One fork of a universal joint swings on the two ends of this pin; 1,500 are needed a year.

The datum is the centre of a hardened block, 11 mm high, with a 4.95 mm bore along Z in which the pin must sit fast. Beyond the block, hardened bushes with a 5 mm bore run from z = ±5.55 to ±10.3. The pin turns in them, oiled, and must not stand out. It goes in through one bush, pushed from its end.

Two 4.97 mm tubular pins enter the block along ±Y. They have to seat squarely on this one at y = ±1.6 and turn it true as they are pressed home. A soft 2.4 mm wire then passes along Y through all three and is swollen in place, which stops this pin sliding. Allow for the pin being 0.1 mm off along Z at that moment.

Each end carries up to 2,190 N sideways, reversing, at z = ±7.5.

The journals must be hard and the middle tough, so the pin is 16MnCr5, cut from bright bar, milled and drilled while soft, then case-hardened and ground.

One diameter, 4.97 mm, serves everywhere: 0.02 mm tight in the block and 0.03 mm free in the bushes. Bending at the block's mouth is 2,190 × 2.1 / 12.1, about 380 MPa. At 20 mm long, the pin ends 0.3 mm inside each bush.

Two flats, 3.2 mm apart, give the side pins their seats. They are straight for 5 mm, just longer than the side pins' diameter, and end in ramps of 1.5 mm radius. The cross hole is 2.7 mm, which passes the wire with the pin 0.1 mm off. The hole lies at the centre, where the bending from the twist falls to nothing.

Each end has a 0.5 mm nose at 20 degrees, to enter the bore without scoring, and a 2 mm centre hole that locates the pressing tool.

The model, in FreeCAD:

```python
"""Long pin. Along Z, centre at the origin; the cross hole along Y."""

import FreeCAD as App
import Part
from FreeCAD import Vector
from math import radians, tan

JOURNAL_PLAY = 0.03  # pressing the bush in takes 0.008 of it
LEAD_ANGLE = 20  # of the noses of bushes and pins, which enter their seats without shaving them
BUSH_BORE = 5
PIN_D = BUSH_BORE - JOURNAL_PLAY
PIN_END = 10  # from the joint's centre
PIN_LEAD = 0.5
CENTRE_D, CENTRE_MOUTH = 2, 2.7
CENTRE_DEPTH, DRILL_POINT = 3, 118
FLATS = 3.2  # across the long pin's two seats for the half pins
FLAT_LENGTH, RAMP_R = 5, 1.5
CROSS_HOLE = 2.7
LEAD_TAPER = tan(radians(LEAD_ANGLE))

ORIGIN, X, Y, Z = Vector(0, 0, 0), Vector(1, 0, 0), Vector(0, 1, 0), Vector(0, 0, 1)

nose = PIN_D / 2 - PIN_LEAD * LEAD_TAPER
shank = Part.makeCylinder(PIN_D / 2, 2 * (PIN_END - PIN_LEAD), Vector(0, 0, PIN_LEAD - PIN_END))
lead = Part.makeCone(PIN_D / 2, nose, PIN_LEAD, Vector(0, 0, PIN_END - PIN_LEAD))
pin = shank.multiFuse([lead, lead.mirror(ORIGIN, Z)])

# A drilled and countersunk centre in each end
hole, mouth, floor = CENTRE_D / 2, CENTRE_MOUTH / 2, PIN_END - CENTRE_DEPTH
point = hole / tan(radians(DRILL_POINT / 2))
sink = mouth - hole
centre = Part.makeCylinder(hole, CENTRE_DEPTH - sink, Vector(0, 0, floor)).multiFuse([
    Part.makeCone(0, hole, point, Vector(0, 0, floor - point)),
    Part.makeCone(hole, mouth, sink, Vector(0, 0, PIN_END - sink)),
])
pin = pin.cut(centre).cut(centre.mirror(ORIGIN, Z))

# Two flats with ramped ends, on which the half pins seat
seat_length = FLAT_LENGTH + 2 * RAMP_R
seat = Part.makeBox(2 * PIN_D, PIN_D, seat_length, Vector(-PIN_D, FLATS / 2, -seat_length / 2))
seat = seat.makeFillet(RAMP_R, [e for e in seat.Edges if abs(e.tangentAt(e.FirstParameter).dot(X)) > 0.99])
pin = pin.cut(seat).cut(seat.mirror(ORIGIN, Y))

cross_hole = Part.makeCylinder(CROSS_HOLE / 2, 2 * PIN_D, Vector(0, -PIN_D, 0), Y)
result = pin.cut(cross_hole)
Part.show(result)
```
